- Slides along a window sash groove and passes the stroke from a flexible band to a cast coupling head.
- Datum: distances from the sash corner at mid-travel, depths from the sash face. Travel is 19 mm each way.
- Groove: 12 mm wide. Guide curls end at 5.2 mm depth; a fixed support plate begins at 8.6 mm.
- A fixed guide web, 5.3 mm wide with round ends, stands in the rod's path from 84.5 to 111.5 mm. It also locates the rod sideways.
- At 101.8 mm the web has on its left side, looking from the corner with the sash face up, a sprung nib, 1.6 mm wide at its root and 0.5 mm high with 55 degree flanks, which must hold the rod at mid-travel.
- A 4 mm pin at 60 mm is upset flush at the inner face.
- The head is cast on between 134.5 and 153 mm and must not pull off.
- Force: 200 N, rarely 1,000 N, acting at 3.4 mm depth.
- 1,000,000 a year.

Between curls and support plate there is room for a 3 mm strip, 11.6 mm wide. It is S355, cut in a progressive die and zinc plated.

The fixed web needs a slot through the rod: 5.6 mm wide for 0.15 mm of play a side, and 65.6 mm long for the web plus 38 mm of travel. Two 3 mm rails remain. A notch in one slot edge takes the nib at mid-travel.

The force acts 3.4 mm off the rod's middle, so the rails bend. Each rail carries half, and the notch leaves one of them 2.5 mm wide, which sees about 105 MPa at 200 N. At 1,000 N it would see about 523 MPa (500 N on 7.5 mm² and 1,712 N mm on 3.75 mm³), and S355 yields from roughly 680 N. That is a shortfall: the strip must be a stronger one before the rod is made. S500MC would still yield; S700MC holds, and can be cut to the same shape.

The end narrows to a 9.4 mm tongue with a notch 4 mm long and 1.5 mm deep in each side, which the zinc fills. A 1 mm countersink takes the pin's upset tail.

The part in FreeCAD (millimetres):

```python
"""Rod. A flat strip, with a slot for the guide web and a notched tongue for its head."""

import math

import FreeCAD as App
import Part
from FreeCAD import Vector

HANDLE_STROKE = 18  # a quarter turn of the window's handle, each way from the middle
OVERTRAVEL = 1  # takes up half a tooth of the coupling, and the tolerances
STROKE = HANDLE_STROKE + OVERTRAVEL
RUN = 0.15  # running play, a side
SLIDE_PLAY = 0.1  # between rod and curls
RIVET_PLAY = 0.1  # of a hole over its rivet before that is set
PLATE_T = 2
CHANNEL_T = 1
FOLD_R = 0.6  # inside the curls
CHANNEL_H = 2 * (CHANNEL_T + FOLD_R)
PIN_X = 60
PIN_D = 4
PIN_HOLE = PIN_D + RIVET_PLAY
ROD_START = 52
ROD_END = 153  # with its head
ROD_W = 11.6
ROD_T = 3
ROD_CORNER_R = 1.5
ROD_SINK = 1
TONGUE_X = (131, 134, 149)  # where the rod narrows, where the tongue in the head begins, and its end
TONGUE_W = 9.4
KEY = (4, 1.5)  # length and depth of the tongue's notches, which the head is cast into
ROD_TOP = PLATE_T + CHANNEL_H + SLIDE_PLAY
ROD_BOTTOM = ROD_TOP + ROD_T
PEG_FROM_TIP = 9.5
PEG_X = ROD_END - PEG_FROM_TIP
WEB_X = (84.5, 111.5)
WEB_W = 5.3
ROD_SLOT_W = WEB_W + 2 * RUN
ROD_SLOT_L = WEB_X[1] - WEB_X[0] + 2 * STROKE + 4 * RUN
FINGER_X = (96.5, 102.6)  # root and tip
NIB_W = 1.6
NIB_H = 0.5  # over the web
NIB_FLANK = 55  # degrees
NIB_X = FINGER_X[1] - NIB_W / 2


def prism(points):
    """A polygon through the rod's thickness."""
    wire = Part.makePolygon([Vector(x, y, -ROD_BOTTOM) for x, y in points + points[:1]])
    return Part.Face(wire).extrude(Vector(0, 0, ROD_T))


def slot(x, y, length, width):
    """A round-ended slot through the rod's thickness, along x and centred on x, y."""
    r = width / 2
    s = length / 2 - r  # from the middle to the centres of the ends

    def point(dx, dy):
        return Vector(x + dx, y + dy, -ROD_BOTTOM)

    wire = Part.Wire([
        Part.LineSegment(point(-s, -r), point(s, -r)).toShape(),
        Part.Arc(point(s, -r), point(s + r, 0), point(s, r)).toShape(),
        Part.LineSegment(point(s, r), point(-s, r)).toShape(),
        Part.Arc(point(-s, r), point(-s - r, 0), point(-s, -r)).toShape(),
    ])
    return Part.Face(wire).extrude(Vector(0, 0, ROD_T))


def nib(play=0):
    """The outline of the web's nib, and of the rod's notch."""
    y = WEB_W / 2 + play
    top = NIB_W / 2 - NIB_H / math.tan(math.radians(NIB_FLANK))
    return [
        (NIB_X - NIB_W / 2, y),
        (NIB_X + NIB_W / 2, y),
        (NIB_X + top, y + NIB_H),
        (NIB_X - top, y + NIB_H),
    ]


half = [(ROD_START, ROD_W / 2), (TONGUE_X[0], ROD_W / 2), (TONGUE_X[1], TONGUE_W / 2), (TONGUE_X[2], TONGUE_W / 2)]
corners = [(x, -y) for x, y in half] + half[::-1]

rod = prism(corners)
upright = [e for e in rod.Edges if abs(e.tangentAt(e.FirstParameter).z) > 0.9]
rod = rod.makeFillet(ROD_CORNER_R, upright)

for side in (-1, 1):
    rod = rod.cut(slot(PEG_X, side * TONGUE_W / 2, KEY[0], 2 * KEY[1]))
rod = rod.cut(slot(sum(WEB_X) / 2, 0, ROD_SLOT_L, ROD_SLOT_W))
rod = rod.cut(prism(nib(RUN)))  # centre notch

pin = Vector(PIN_X, 0, -ROD_BOTTOM)
rod = rod.cut(Part.makeCylinder(PIN_HOLE / 2, ROD_T, pin))
rod = rod.cut(Part.makeCone(PIN_HOLE / 2 + ROD_SINK, PIN_HOLE / 2, ROD_SINK, pin))

result = rod.removeSplitter()
Part.show(result)
```
